The bow of our formed ASA hull comes out thin, about 2 mm in the deep V against 3 mm elsewhere, and the loaded 26 kg boat rests on that forefoot ashore. We need something inside that stiffens it, 40 a year.

Datum: bow tip at the sheer, x aft, z up, mm. The hull's outer centreline has its corners, before rounding, at (20, 0), (92, -85) and (270, -125), then runs flat. Its chine is 94 out from the centre at x 307, z -79; the topside is 107 out at x 283 at the sheer. Take the inner face as 3 mm inside these lines. Two girders start at x 361, and the topside bends into the gunwale over the last 4 mm below the sheer. Bilge water will lie against it.

The thin area is a curved V, so the stiffener has to follow it closely: a second ASA skin, bonded in. The same plastic as the hull bonds well and expands with it.

It is vacuum formed over a raised tool, keel up. The sheet touches the tool's ridge first and stays thickest along stem and keel, which is exactly where the hull, formed into a hollow tool, is thinnest.

The nominal wall is 2.5 mm. With 2 mm of hull that makes 4.5 mm, and a bonded wall (4.5/2)³ = 11 times as stiff in bending. The outer face lies 0.2 mm inside the hull's nominal inner face for glue; where the hull is thinner, adhesive fills the rest.

The top edge is trimmed level 8 mm below the sheer, clear of the gunwale's bend. The after end is cut square at x 358, 3 mm short of the girders, so the stiffening carries on almost without a break.

The part in build123d (millimetres):

```python
"""Stem doubler."""

import functools
import math
from build123d import *

WALL = 3
HULL_DEPTH = 125  # flat of the bottom to the sheer
DECK_HEIGHT = 63  # sheer to the deck's flat
LINES = [
    # sheer            knuckle   ledge     shoulder  deck flat    gunwale                    chine             bottom flat
    ((0, 0, 0),        (1, 17),  (15, 20), (22, 28), (358, 0),    (8.5, 10, 19, 20, 10),     (92, 0, 85),      (270, 0)),
    ((4, 11, 12),      (1, 17),  (15, 20), (22, 28), (359, 16),   (10, 11.5, 20, 21, 10),    (94, 6, 85),      (271, 3)),
    ((14, 20, 23),     (1, 17),  (15, 20), (22, 28), (361, 31),   (10.5, 12, 22, 23, 10),    (100, 11, 85),    (274, 6)),
    ((33, 30, 35),     (2, 18),  (16, 21), (22, 29), (367, 44),   (10, 12, 21, 22, 11),      (113, 18, 85),    (281, 9)),
    ((83, 54, 55),     (3, 19),  (18, 21), (23, 31), (387, 57),   (9, 11.5, 20, 21, 12),     (148, 34, 84),    (302, 14)),
    ((156, 85, 67),    (4, 21),  (19, 23), (24, 34), (415, 69),   (9, 12, 20, 21, 14),       (205, 58, 82),    (340, 21)),
    ((276, 128, 72),   (5, 24),  (20, 26), (25, 38), (460, 93),   (9, 12.5, 21, 22, 15),     (307, 94, 79),    (410, 30)),
    ((400, 162, 77),   (6, 27),  (21, 30), (26, 46), (508, 122),  (9, 13, 21, 23, 15),       (418, 123, 76),   (490, 39)),
    ((475, 177, 80),   (8, 30),  (21, 34), (25, 54), (541, 139),  (9, 13.5, 22, 24, 15),     (486, 136, 75),   (545, 45)),
    ((520, 184, 82),   (10, 35), (19, 40), (24, 59), (564, 149),  (9, 14, 22, 24, 15),       (528, 142, 75),   (580, 49)),
    ((560, 189, 84),   (14, 42), (17, 49), (23, 61), (588, 156),  (9, 14.5, 23, 25, 15),     (566, 147, 75),   (612, 52)),
    ((610, 193, 86),   (9, 29),  (13, 39), (22, 63), (625, 161),  (9, 14.5, 23, 25, 15),     (613, 151, 75),   (652, 57)),
    ((665, 196, 88),   (4, 15),  (8, 24),  (22, 63), (672, 164),  (9, 14.5, 23, 26, 15),     (667, 154, 75),   (698, 62)),
    ((730, 198, 89),   (1, 9),   (6, 16),  (23, 63), (733, 165),  (9, 16, 23, 26, 15),       (731, 157, 76),   (752, 68)),
    ((820, 200, 90),   (0.5, 7), (8, 13),  (24, 63), (820, 166),  (9.5, 19.5, 26, 28, 15),   (820, 160, 77),   (830, 76)),
    ((950, 200, 90),   (0.5, 7), (8, 13),  (24, 63), (950, 166),  (9.5, 19.5, 26, 28, 15),   (950, 160, 80),   (950, 89)),
    ((1120, 200, 90),  (0.5, 7), (8, 13),  (24, 63), (1120, 166), (9.5, 19.5, 26, 28, 15),   (1120, 160, 84),  (1120, 108)),
    ((1280, 200, 90),  (0.5, 7), (8, 13),  (24, 63), (1280, 166), (9.5, 19.5, 26, 28, 15),   (1280, 160, 89),  (1280, 126)),
    ((1400, 200, 90),  (0.5, 7), (8, 13),  (24, 61), (1385, 165), (9.5, 19.5, 26, 28, 15),   (1400, 160, 93),  (1400, 136)),
    ((1500, 198, 92),  (0.5, 7), (8, 13),  (21, 51), (1440, 152), (9.5, 19.5, 26, 28, 15),   (1499, 159, 96),  (1500, 138)),
    ((1590, 195, 93),  (0.5, 7), (8, 13),  (17, 38), (1470, 130), (9.5, 19.5, 26, 27, 15),   (1586, 158, 98),  (1580, 137)),
    ((1640, 192, 98),  (0.5, 7), (8, 13),  (14, 30), (1482, 113), (9.5, 19.5, 26, 27, 15),   (1627, 156, 99),  (1615, 134)),
    ((1668, 186, 115), (0.5, 7), (8, 13),  (13, 26), (1488, 101), (9.5, 19.5, 26, 27, 15),   (1647, 151, 100), (1631, 129)),
    ((1689, 170, 140), (0.5, 7), (8, 13),  (12, 24), (1492, 90),  (9.5, 19.5, 26, 27, 15),   (1660, 140, 100), (1643, 119)),
    ((1698, 145, 168), (0.5, 7), (8, 13),  (12, 24), (1495, 76),  (9.5, 19.5, 26, 27, 15),   (1665, 121, 100), (1648, 103)),
    ((1700, 90, 180),  (0.5, 7), (8, 13),  (12, 25), (1499, 47),  (9.5, 19.5, 26, 27, 15),   (1666, 76, 100),  (1649, 65)),
    ((1700, 0, 180),   (0.5, 7), (8, 13),  (12, 26), (1500, 0),   (9.5, 19.5, 26, 27, 15),   (1666, 0, 100),   (1649, 0)),
]
CAMBER = 0.18  # fullness of the deck between shoulder and flat
DECK_BLENDS = (6, 5, 7)  # how far knuckle, ledge root and shoulder are rounded back
SHOULDER_RUN_OUT = 16  # onto the foredeck
HULL_BLENDS = (4.5, 4.5, 4, 18, 8)  # the crest's two edges, topside at the sheer, chine, edge of the flat
FULLNESS, LEDGE_ROOT, CREST = 1.1, range(5, 6), range(1, 7)  # the sheet stays thicker along these lines of deck and hull, where it meets the tool first
DOUBLER_T, DOUBLER_GLUE, DOUBLER_TOP, DOUBLER_END = 2.5, 0.2, -8, 358  # its top edge lies under the sheer
UP = Vector(0, 0, 1)


def inboard(station, inset, z):
    x, y, heading = station
    return Vector(x + inset * math.cos(math.radians(heading)), y - inset * math.sin(math.radians(heading)), z)


def blended(corners, blends, run_out=0):
    """A section through its corners as (point, direction): the start, then three for each rounded corner. The last may run out further."""
    section = [(corners[0], (corners[1] - corners[0]).normalized())]
    for a, b, c, blend in zip(corners, corners[1:], corners[2:], blends):
        u, v = (b - a).normalized(), (c - b).normalized()
        back = min(blend, 0.45 * (b - a).length, 0.45 * (c - b).length if c != corners[-1] else blend)
        ahead = max(back, min(run_out, (c - b).length / 3)) if c == corners[-1] else back
        section += [(b - u * back, u), (b + (v * ahead - u * back) / 4, (u * back + v * ahead).normalized()), (b + v * ahead, v)]
    return section


def deck_section(row):
    """Skirt, ledge, riser and camber, with z = 0 at the rim."""
    station, knuckle, ledge, shoulder, flat = row[:5]
    corners = [inboard(station, *p) for p in ((0, 0), knuckle, ledge, shoulder)]
    edge = Vector(*flat, DECK_HEIGHT)
    section = blended([*corners, edge + UP * (edge - corners[-1]).Z], DECK_BLENDS, SHOULDER_RUN_OUT)
    run = edge - section[-1][0]
    return [*section, (edge - run / 2 + UP * (run.Z * CAMBER), run.normalized()), (edge, Vector(run.X, run.Y, 0).normalized())]


def hull_section(row):
    """Lip, crest, topside, chine and bottom, with z = 0 at the sheer."""
    station, (*insets, crest), (x, y, depth), flat = row[0], *row[5:]
    gunwale = [inboard(station, inset, z) for inset, z in zip(insets, (0, crest, crest, 0))]
    chine, edge = Vector(x, y, -depth), Vector(*flat, -HULL_DEPTH)
    return blended([*gunwale, chine, edge, edge + Vector(edge.X - chine.X, edge.Y - chine.Y, 0)], HULL_BLENDS)


def slopes(points, steps):
    """The run of a line at each station; it crosses the centre plane square."""
    inner = [((c - b) * (h / k) + (b - a) * (k / h)) / (h + k) for a, b, c, h, k in zip(points, points[1:], points[2:], steps, steps[1:])]
    return [Vector(0, points[1].Y / steps[0], 0), *inner, Vector(0, -points[-2].Y / steps[-1], 0)]


@functools.cache
def lines_of(section, wall=0):
    """The starboard half of each line of a shell, as one cubic from station to station; with a wall, those of its inner side."""
    steps, lines = [math.dist(a[0][:2], b[0][:2]) for a, b in zip(LINES, LINES[1:])], []
    for line in zip(*map(section, LINES)):
        points, ways = zip(*line)
        thick = wall * FULLNESS if len(lines) in (LEDGE_ROOT if section is deck_section else CREST) else wall
        points = [p + run.cross(way).normalized() * thick for p, way, run in zip(points, ways, slopes(points, steps))]
        if not lines:  # skirt and lip are trimmed level
            points = [p - way * (p.Z / way.Z) for p, way in zip(points, ways)]
        runs = slopes(points, steps)
        lines.append([[a, a + u * (step / 3), b - v * (step / 3), b] for a, b, u, v, step in zip(points, points[1:], runs, runs[1:], steps)])
    return lines


def strip(*lines):
    """The surface lofted through two or three lines, on both sides of the boat."""
    if len(lines) == 3:
        lines = lines[0], [[2 * m - (a + b) / 2 for a, m, b in zip(*spans)] for spans in zip(*lines)], lines[2]
    side = [Face.make_bezier_surface(list(spans)) for spans in zip(*lines)]
    return [*side, *(face.mirror(Plane.XZ) for face in side)]


def edges_of(line):
    return [Edge.make_bezier(*span) for span in line]


def flat_face(*lines):
    outline, *holes = (Wire([*half, *(edge.mirror(Plane.XZ) for edge in half)]) for half in map(edges_of, lines))
    return Face(outline, holes)


def closed(faces):
    solid = Solid(Shell(faces))
    return solid if solid.volume > 0 else Solid(solid.wrapped.Reversed())


def hull_lining(wall, z):
    """The hull's lines from a height down, so far inside its outer skin: the level rim, and the skin below it."""
    sheer, *r = lines_of(hull_section, -wall)[9:]
    rim = [[p + (q - p) * ((z - p.Z) / (q.Z - p.Z)) for p, q in zip(*spans)] for spans in zip(sheer, r[0])]
    return rim, [*strip(rim, r[0]), *strip(*r[:3]), *strip(*r[2:4]), *strip(*r[3:]), flat_face(r[-1])]


(outer_rim, outer), (inner_rim, inner) = (hull_lining(WALL + DOUBLER_GLUE + t, DOUBLER_TOP) for t in (0, DOUBLER_T))
lining = closed([*outer, flat_face(outer_rim, inner_rim), *inner])
with BuildPart() as doubler:
    add(lining)
    split(bisect_by=Plane.YZ.offset(DOUBLER_END), keep=Keep.BOTTOM)

result = doubler.part
```
